A robot on a steel pedestal is moved whole by fork truck, and this part receives one tine. There are two per pedestal, 400 a year.

Take the column's axis and the top of the floor plate as datum. The tines are 150 x 60 mm, run along y, and are centred at x = ±230 mm. The part lies on the floor plate of this pedestal, which is a weldment of mild steel. It passes through both side walls, whose outer faces are at y = ±340 mm; the walls are 12 mm thick and will be cut to suit. The sloping end wall leaves room out to x = 370 mm.

The machine weighs 1,900 kg, and its mass centre lies off the middle, so allow 14 kN on one tine. Drivers will bump the mouth.

A rectangular hollow section does this with one saw cut per end. I take 200 x 100 x 5 mm in S235, which welds to the plates around it. Inside it is 190 x 90 mm, so the tine has 20 mm of play on each side and 30 mm in height.

The pedestal's side walls stand on the tube's roof, right above the tine. The lift therefore passes almost straight from tine to wall, and the tube hardly bends as a beam. The closed section also keeps the tine out of the pedestal's inside.

The length is 700 mm, so each end stands 10 mm outside its wall and leaves a ledge for a fillet weld over the roof and down both sides; the underside lies on the floor plate. Both ends get a 0.3 mm chamfer by hand, since a sawn edge at the mouth would cut hands and lose its paint.

The model, in CadQuery:

```python
"""Fork tube, drawn along z from the middle of one mouth, its width along x; in the pedestal its length lies along y and its middle line 50 above the floor plate."""

import cadquery as cq

WALL_SPAN = 680  # over the side walls' outer faces
FORK_TUBE_W = 200
FORK_TUBE_H = 100
FORK_TUBE_WALL = 5
FORK_TUBE_R = 8
FORK_TUBE_L = WALL_SPAN + 20
EDGE_BREAK = 0.3
w = FORK_TUBE_W
h = FORK_TUBE_H
wall = FORK_TUBE_WALL
r = FORK_TUBE_R
length = FORK_TUBE_L
edge = EDGE_BREAK

bore = (
    cq.Workplane("XY")
    .rect(w - 2 * wall, h - 2 * wall)
    .extrude(length)
    .edges("|Z")
    .fillet(r - wall)
)
tube = (
    cq.Workplane("XY")
    .rect(w, h)
    .extrude(length)
    .edges("|Z")
    .fillet(r)
    .cut(bore)
)
if edge:
    tube = tube.faces("<Z or >Z").edges().chamfer(edge)

result = tube
```
